At the tail of a small flying robot, two of these parts, one above and one below, join a boom, a servo and a bearing between two 1.5 mm cover plates that are cut to match them. The plates' inner faces are 13 mm apart. Datum is the elevator's pivot, which runs crosswise. The 10 mm boom ends 24.5 mm ahead of it, and leads leave its open end downward. The servo's case is 23.5 mm long, 8 thick and 17 across the robot, centred; its shaft lies on the pivot, 5.5 mm from the rear end. Its lugs make it 32.5 mm long. A 3 x 7 x 3 mm bearing sits opposite, its inner face 9.5 mm from the middle. The elevator's arms pass 14 mm to each side, and its web swings round at a radius of 17 mm. The servo gives up to 0.5 N m. Ten a year.

Everything here can be held by squeezing, so each block is half of a clamp, sintered in PA12 because the pockets cross in several directions. Each half stands back 0.3 mm from the middle. The floor of the servo's pocket lies exactly 4 mm from the middle, which makes it 3.7 mm deep in each half, and the boom's bore is 10 mm, so the screws pinch both parts before the halves meet.

The boom is held over 27.5 mm. Just behind its end, a 6 x 6 mm shaft lets the leads out. Along its length the servo has 0.3 mm of play, and about 3 mm of wall remains beside it. The outline is at most 24 mm wide and ends 12.5 mm behind the pivot, inside the elevator's swing.

Six 2.3 mm holes pass M2 screws: four beside the boom and two behind the servo. The shape is the same left and right, with a bearing seat in each flank, so one piece turned over makes the other half.

The part in CadQuery (millimetres):

```python
"""Tail block. Two of them squeeze boom, servo and bearing; z = 0 is the split."""

import math
import cadquery as cq

PRINT_PLAY = 0.3  # on the diameter or width of a printed seat, bonded or loose
M2_PRINTED = 2 + PRINT_PLAY
SPLIT = 0.3  # each half of a clamp stands back from the middle by this
THIN_NUT = 1.5
TAIL_BEARING = (3, 7, 3)
BOOM_D = 10
BOOM_FRONT = -31.5
BOOM_LENGTH = 466
TAIL_X = -522
MICRO_SERVO = (23.5, 8, 17)
MICRO_SHAFT = 5.5
MICRO_TAB = 4.5
MICRO_TAB_Z = 12
TAIL_BLOCK, TAIL_HALF, TAIL_FRONT, TAIL_REAR = 6.5, 12, 52, -12.5
TAIL_WAY = 6  # the tail leads leave the boom's open end through a shaft this wide
TAIL_SCREWS = [(x, y) for x in (47, 27, -9) for y in (8, -8)]
YOKE_IN = 14

MICRO_MIDDLE = MICRO_SERVO[0] / 2 - MICRO_SHAFT  # the case's middle from the shaft
BOOM_END = BOOM_FRONT - BOOM_LENGTH - TAIL_X
TAIL_SEAT = YOKE_IN - THIN_NUT - TAIL_BEARING[2]  # the bearing's shoulder from the middle

# the shallow bend at x = 6 is rounded in the profile, the other corners by fillets
bend = math.atan2(TAIL_HALF - 11, 32 - 6)
reach = 3 * math.tan(bend / 2)

block = (
    cq.Workplane("XY")
    .workplane(offset=SPLIT)
    .moveTo(TAIL_FRONT, 0)
    .lineTo(TAIL_FRONT, 11)
    .lineTo(42, 11)
    .lineTo(40, 7)
    .lineTo(34, 7)
    .lineTo(32, 11)
    .lineTo(6 + reach * math.cos(bend), TAIL_HALF - reach * math.sin(bend))
    .tangentArcPoint((6 - reach, TAIL_HALF), relative=False)
    .lineTo(TAIL_REAR, TAIL_HALF)
    .lineTo(TAIL_REAR, 0)
    .mirrorX()
    .extrude(TAIL_BLOCK - SPLIT)
)
block = block.edges("|Z").filter(lambda e: abs(e.Center().y) < 7.5).fillet(2)
block = (
    block.edges("|Z")
    .filter(lambda e: abs(e.Center().y) > 10.9 and abs(e.Center().x - 6) > 1)
    .fillet(3)
)

screws = cq.Workplane("XY").pushPoints(TAIL_SCREWS).circle(M2_PRINTED / 2).extrude(2 * TAIL_BLOCK)
block = block.cut(screws)

boom = cq.Workplane("YZ", origin=(BOOM_END, 0, 0)).circle(BOOM_D / 2).extrude(TAIL_FRONT)
way = cq.Workplane("YZ", origin=(BOOM_END, 0, 0)).rect(TAIL_WAY, 2 * TAIL_BLOCK).extrude(-TAIL_WAY)
block = block.cut(boom).cut(way)

length, width, high = MICRO_SERVO
middle = cq.Workplane("XY", origin=(MICRO_MIDDLE, 0, 0))
block = (
    block.cut(middle.box(length + PRINT_PLAY, high + PRINT_PLAY, width))
    .cut(middle.box(length + 2 * MICRO_TAB + 0.4, 2 * (MICRO_TAB_Z + 1.2 - high / 2), width))
    .cut(middle.box(12, 8, 2 * TAIL_BLOCK))  # way out for the servo's lead
)

shaft = cq.Workplane("XZ").circle(3.2).extrude(TAIL_HALF, both=True)
bearing = cq.Workplane("XZ").workplane(offset=TAIL_SEAT).circle(TAIL_BEARING[1] / 2).extrude(TAIL_HALF)
block = block.cut(shaft).cut(bearing).cut(bearing.mirror("XZ"))

result = block
```
